- This part leads a moving 2.5 mm cable onto a reel, swinging from flange to flange so that the turns lie side by side.
- Datum: the axis of the servo that swings it, with the tip of the servo's spline as z = 0.
- Spline: 4.8 mm, 20 teeth, 3.5 mm long, pointing up, with an M2 thread in its end.
- The cable must pass 32 mm from the axis. Its middle travels 9.75 mm to each side; the servo swings 19 degrees each way.
- It arrives from above at up to 25 degrees from upright and leaves below at 18 to 45 degrees.
- Pull: 0.9 N normally, 10.5 N at worst.
- Room: a ceiling at z = 5; a fixed post, 4.8 mm across, 8.8 mm beside the axis, with a 1.5 mm rib reaching 8.3 mm toward the cable; the reel, its axis 80 mm from the servo's on the cable's side and at z = -26.5, with flanges 90 mm across and 22 mm apart.
- Dry, -10 to 40 °C inside a case. 2,000 a year.

Cable slides through this part on every flight, so it is acetal, which is slippery and wears slowly. It is injection moulded, with two polished core pins meeting in the eyelet's throat.

The throat is 3.6 mm, leaving 0.55 mm of play each side. A 32 mm arm at 19 degrees moves 10.4 mm, so the cable still gets its 9.75 mm. The upper mouth flares at 30 degrees and the lower at 45, to suit the cable's angles, and both blend in at R9 so that it never bends over an edge. This needs an eyelet 11.2 mm tall.

The arm is 7 x 3 mm. At worst the cable's 10.5 N bends it sideways with about 200 N mm, which gives 200 / 24.5 = 8 MPa. It also lifts the arm: 10.5 x (cos 25 - cos 45) x 32 = 67 N mm, and its outward pull of 5.6 N, 3.2 mm below the arm's middle, adds 18, which gives 85 / 10.5 = 8 MPa more. Together that is 16 MPa, about a quarter of acetal's yield of 60 MPa. At full swing the arm passes the fixed rib by about 1.4 mm, and the eyelet passes the reel's flanges by about 2 mm.

The hub has a moulded spline socket under a 1.5 mm web, which an M2 screw clamps to the shaft.

CAD program (CadQuery, mm):

```python
"""Level wind guide. From its hub on the servo's spline along x to the eyelet; its upper face is z = 0, 1.5 above the spline's tip, which is the brief's z = 0."""

import math
import cadquery as cq

DRAFT = 0.6
FLARE_R = 9
GUIDE_L = 32
GUIDE_W = 7
GUIDE_T = 3
GUIDE_HUB = 9
GUIDE_WEB = 1.5
THROAT_D = 3.6
EYELET = (11, 11.2)
EYELET_FLARES = ((1.3, 30), (2.7, 45))
SPLINE_D, SPLINE_TEETH, SPLINE_L = 4.8, 20, 3  # the servo's 20-tooth output spline, and the depth of the socket that takes it


def slope(rise, angle=DRAFT):
    return rise * math.tan(math.radians(angle))


def polar(r, angle):
    return r * math.cos(math.radians(angle)), r * math.sin(math.radians(angle))


def flare(r, end, way, widening, angle):
    """Two corners of a turned profile: a bore's mouth at the height end, facing up (way 1) or down (-1), and its blend into the bore."""
    return (r + widening, end), (r, end - way * slope(widening, 90 - angle))


def spline_outline(play=0):
    return [polar(SPLINE_D / 2 + play - 0.25 * (k % 2), 180 * k / SPLINE_TEETH) for k in range(2 * SPLINE_TEETH)]


(d, height), (upper, lower), hub = EYELET, EYELET_FLARES, -GUIDE_WEB - SPLINE_L

arm = cq.Workplane("XY").center(GUIDE_L / 2, 0).slot2D(GUIDE_L + GUIDE_W, GUIDE_W).extrude(-GUIDE_T, taper=DRAFT)
boss = cq.Workplane("XY").circle(GUIDE_HUB / 2).extrude(hub, taper=DRAFT)
eyelet = cq.Workplane("XY").center(GUIDE_L, 0).circle(d / 2).extrude(-height, taper=DRAFT)

# The sharp inside edges, where the arm meets the hub and the eyelet
hub_corners = cq.selectors.BoxSelector(
    (2.3, -GUIDE_W / 2 - 0.5, -GUIDE_T - 0.5), (GUIDE_HUB / 2 + 0.5, GUIDE_W / 2 + 0.5, 0.5), boundingbox=True
)
eyelet_corners = cq.selectors.BoxSelector(
    (GUIDE_L - d / 2 - 0.5, -GUIDE_W / 2 - 0.5, -GUIDE_T - 0.5), (GUIDE_L - 3.5, GUIDE_W / 2 + 0.5, 0.5), boundingbox=True
)
part = arm.union(boss).union(eyelet).edges(hub_corners + eyelet_corners).fillet(0.8)

throat = THROAT_D / 2
bore = (
    cq.Sketch()
    .polygon([
        (0, -height),
        *flare(throat, -height, -1, *lower),
        *flare(throat, 0, 1, *upper)[::-1],
        (0, 0),
        (0, -height),
    ])
    .vertices(cq.selectors.BoxSelector((throat - 0.1, -height + 0.1, -1), (throat + 0.1, -0.1, 1)))
    .fillet(FLARE_R)
    .reset()
)
part = part.cut(cq.Workplane("XZ", origin=(GUIDE_L, 0, 0)).placeSketch(bore).revolve(360, (0, 0), (0, 1)))

socket = cq.Workplane("XY", origin=(0, 0, hub))
part = (
    part.cut(socket.polyline(spline_outline(0.02)).close().extrude(SPLINE_L))
    .cut(socket.circle((SPLINE_D + 0.6) / 2).extrude(0.6, taper=45))
    .cut(cq.Workplane("XY").circle(2.4 / 2).extrude(-GUIDE_WEB))
)

result = part
```
